A satellite receiver with a compass has to stand clear of the power leads in a drone's hub. This part carries it.
- Below: a foot on the canopy, with an upright socket of 8.1 mm bore, 10 mm deep.
- Above: the antenna's seat, with an equal socket facing down.
- At least 40 mm of height between the two sockets' mouths.
- Load: the antenna and its seat weigh 60 g together, centred about 20 mm above the upper socket's mouth; a hard landing jolts them with 3 g.
- It mustn't disturb the compass. The antenna's lead runs outside.
- Outdoors, in spray mist.
- 300 a year.

The load is tiny: 60 g at 3 g is 1.8 N, about 65 mm above the foot's mouth, or 0.12 N m. Any small tube carries that, so the compass and the sockets decide.

Aluminium isn't magnetic and glues well, so the mast is 6061-T6 tube, 8 mm outside with a 1 mm wall. In the 8.1 mm sockets that leaves 0.05 mm all round for adhesive. The stress is under 4 MPa.

It is 66 mm long: 10 mm in each socket and 46 mm between them. With the lead outside it needs no holes. It is sawn to length and anodised against the spray.

CAD program (FreeCAD, mm):

```python
"""Mast."""

import FreeCAD as App
import Part
from FreeCAD import Vector

THIN_WALL = 1
MAST_D = 8
MAST_L = 66


def tube(d, wall, length):
    outer = Part.makeCylinder(d / 2, length)
    bore = Part.makeCylinder(d / 2 - wall, length)
    return outer.cut(bore)


mast = tube(MAST_D, THIN_WALL, MAST_L)

result = mast
Part.show(result)
```
